Ten a year, two per vehicle. A pair of these joins a float to the top of a towed vehicle's fin, one on each side. The float lifts with about 35 N, and in a sideways slip it pushes with about 100 N at z 617.

Coordinates: x aft from the vehicle's nose, z up from the deck.

- **Fin:** 8 mm thick, from x 978 to 1083. M6 bolts go through it. Choose their places, at least 8 mm below the fin's top edge, which lies 5 mm under the strip described next.
- **Float strip:** 316, 4 mm thick and 20 mm wide, to be welded to your part. Its underside drops at 30° from z 576 at x 978 to x 1003, then curves at 194 mm radius to z 537 at x 1083.
- **Tailplane:** it tilts about x 1002, z 474. Its top is 20 mm above that axis, and its trailing edge goes up to 20°. Stay clear of it.

It lives in sea water.

Welding to a 316 strip settles the material. A flat 3 mm plate, laser-cut, needs no further forming.

The upper edge follows the strip's underside exactly, so the weld has no gap to fill. Front and rear edges are flush with the fin's.

The lower edge is set by the tailplane. It runs level at z 499 as far as x 1008, then climbs at 20°, parallel to the tailplane at full tilt. That leaves 1.4 mm between them.

Two 6.6 mm holes at x 993, z 537 and x 1045, z 527 lie at least 11 mm below the fin's top edge.

Side loads are small for the pair. The mid-planes of the cheeks are 11 mm apart, so 100 N acting about 85 mm above the bolts puts 100 × 85 / 11 = 773 N into each. Over the 98 × 3 mm left beside a hole that is 2.6 MPa.

The model, in CadQuery:

```python
"""Tail cheek, drawn lying flat: x aft from the vehicle's nose, y the height above the deck, z through the plate."""

import math
import cadquery as cq


def polar(length, angle):
    return cq.Vector(length * math.cos(math.radians(angle)), length * math.sin(math.radians(angle)))


def tan(angle):
    return math.tan(math.radians(angle))


CLEAR = {3: 3.4, 4: 4.5, 5: 5.5, 6: 6.6, 8: 9}
FIN_X0 = 978
FIN_X1 = 1083
TAIL_UP = 20
CHEEK_T = 3
CHEEK_Z = 499
CHEEK_KNEE = 1008
CHEEK_BOLTS = [(993, 537), (1045, 527)]
FLOAT_NOSE = (974, 0, 617)
FLOAT_DIP = 2
FLOAT_CAP, FLOAT_SHOULDER, FLOAT_FLAT = (-62, 55), (-28, 190), 4  # arcs of its outline: turn, radius
SPINE_T = 4
KEEL = (
    cq.Location(FLOAT_NOSE)
    * cq.Location((0, 0, 0), (0, 1, 0), FLOAT_DIP)
    * cq.Location((0, 0, 0), (1, 0, 0), -90)
)  # the float's frame: y points down to its keel

SPINE_HEADING = 90 + FLOAT_CAP[0]

# the spine's underside: a straight slope, then the shoulder's arc
cap_end = cq.Vector(FLOAT_CAP[1], 0) + polar(FLOAT_CAP[1], 180 + FLOAT_CAP[0])
bend = cap_end + polar(FLOAT_FLAT, SPINE_HEADING) + polar(SPINE_T, SPINE_HEADING + 90)
bend_x, _, bend_y = (KEEL * cq.Location(bend)).toTuple()[0]
slope = SPINE_HEADING + FLOAT_DIP
shoulder = FLOAT_SHOULDER[1] + SPINE_T
centre = cq.Vector(bend_x, bend_y) + polar(shoulder, 90 - slope)

front = bend_y + (bend_x - FIN_X0) * tan(slope)
back = centre.y - math.sqrt(shoulder**2 - (FIN_X1 - centre.x) ** 2)
heel = CHEEK_Z + (FIN_X1 - CHEEK_KNEE) * tan(TAIL_UP)

cheek = (
    cq.Workplane("XY")
    .moveTo(FIN_X0, front)
    .lineTo(bend_x, bend_y)
    .tangentArcPoint((FIN_X1, back), relative=False)
    .lineTo(FIN_X1, heel)
    .lineTo(CHEEK_KNEE, CHEEK_Z)
    .lineTo(FIN_X0, CHEEK_Z)
    .close()
    .pushPoints(CHEEK_BOLTS)
    .circle(CLEAR[6] / 2)
    .extrude(CHEEK_T)
)

result = cheek
```
